- Job: closes the back of a robot hand over its motor and electronics. The same cover should fit left and right hands.
- Datum: the hand's mounting face is z = 0, fingers toward +z, back of the hand toward +y.
- The palm's flat back lies at y = 12, with M3 threads at x = ±32.5, z = 66.
- Motor: 26 mm across, axis at y = 24 and x = 10 or -10, from z = 45 to 93. A spool 18 mm across follows on the same axis, to z = 111.5.
- A wrist cuff ends at z = 37.
- A cable plug's header, 15.8 x 7.8 mm, is glued in from outside at x = -14, z = 58. Its flange lies at y = 42. It reaches in to y = 38, where its leads, up to 1.8 mm thick, come out.
- The back of the hand may brush against shelves.
- Make 6 a year, for indoor use.

The motor's top is at y = 37 and the plug's flange at 42, so the roof goes at 42. With a 2.4 mm wall that leaves 2.6 mm over the motor. The cover is 78 mm wide at the palm, so the motor has room on either side. The plug has not: at x = -14, with the motor at x = -10, its header would end only 1 mm above the motor, and the 1.8 mm leads could not get out. So the cover has a second window, at x = 14, where the header lies 3 mm to the side of that motor. Each hand takes its plug on the side away from its motor, a glued blank closes the other window, and one shape fits both hands. The hand's designer is asked to move the plug and its cable to x = 14 on the hand whose motor is at x = -10.

The sides lean in toward the roof and the corners are rounded by 14 to 16 mm, so the hand slides past an edge. It starts at z = 39, 2 mm clear of the cuff, and ends at 124, beyond the spool.

PA12 from powder suits six a year. It is tough against knocks, and the screw posts come with the shell. Each post is 10 mm across and stands on the palm. The screw head seats 4 mm above the palm, down a 6.2 mm well, so short screws do and the shell is not squeezed. The posts run up into the roof and end flush with the shell's outside. Posts that stopped at y = 30 would leave the wells open to the inside by about 7 mm under the roof, where a dropped screw could fall onto the electronics, and each post's end would jut 0.5 mm out of the side, where a shelf could catch it. Each of the two windows is 16 x 8 mm, to take the plug's header.

CAD program (CadQuery, mm):

```python
"""Hand cover."""

import cadquery as cq

CLEAR = {2.5: 2.9, 3: 3.4, 4: 4.5, 5: 5.5, 6: 6.6, 8: 9}
PALM_BACK = 12
BACK_ROWS = [(12, 39, 39, 124, 16), (30, 37, 40, 120, 16), (42, 30, 43, 108, 14)]  # y, half width, z from, z to, corner
BACK_WALL, BACK_SCREWS, BACK_PLUG = 2.4, ((-32.5, 66), (32.5, 66)), (-14, 58)


def rods(r, z0, z1):
    """A rod at each screw, from z0 to z1 above the palm."""
    return cq.Workplane("XZ", origin=(0, PALM_BACK + z0, 0)).pushPoints(BACK_SCREWS).circle(r).extrude(z0 - z1)


def rounded_box(x0, x1, y0, y1, radius):
    outline = cq.Wire.makePolygon([(x0, y0, 0), (x1, y0, 0), (x1, y1, 0), (x0, y1, 0)], close=True)
    return outline.fillet2D(radius, outline.Vertices())


def skin(inset):
    rows = [(y - inset * (1 if k else 0.1), half - inset, z0 + inset, z1 - inset, r - inset) for k, (y, half, z0, z1, r) in enumerate(BACK_ROWS)]
    sections = [rounded_box(-half, half, z0, z1, r).moved(cq.Plane.named("XZ", (0, y, 0)).location) for y, half, z0, z1, r in rows]
    return cq.Workplane(obj=cq.Solid.makeLoft(sections))


# leaves the screw posts standing, from the palm up into the roof
room = skin(BACK_WALL).cut(rods(5, -1, 30))

# a window for each hand's plug; a blank closes the other
windows = (
    cq.Workplane("XZ", origin=(0, 35, 0))
    .pushPoints([(x, BACK_PLUG[1]) for x in (BACK_PLUG[0], -BACK_PLUG[0])])
    .rect(16, 8)
    .extrude(-15)
)

cover = (
    skin(0)
    .cut(room)
    .cut(rods(CLEAR[3] / 2, -1, 5))
    .cut(rods(3.1, 4, 40))
    .cut(windows)
)

result = cover
```
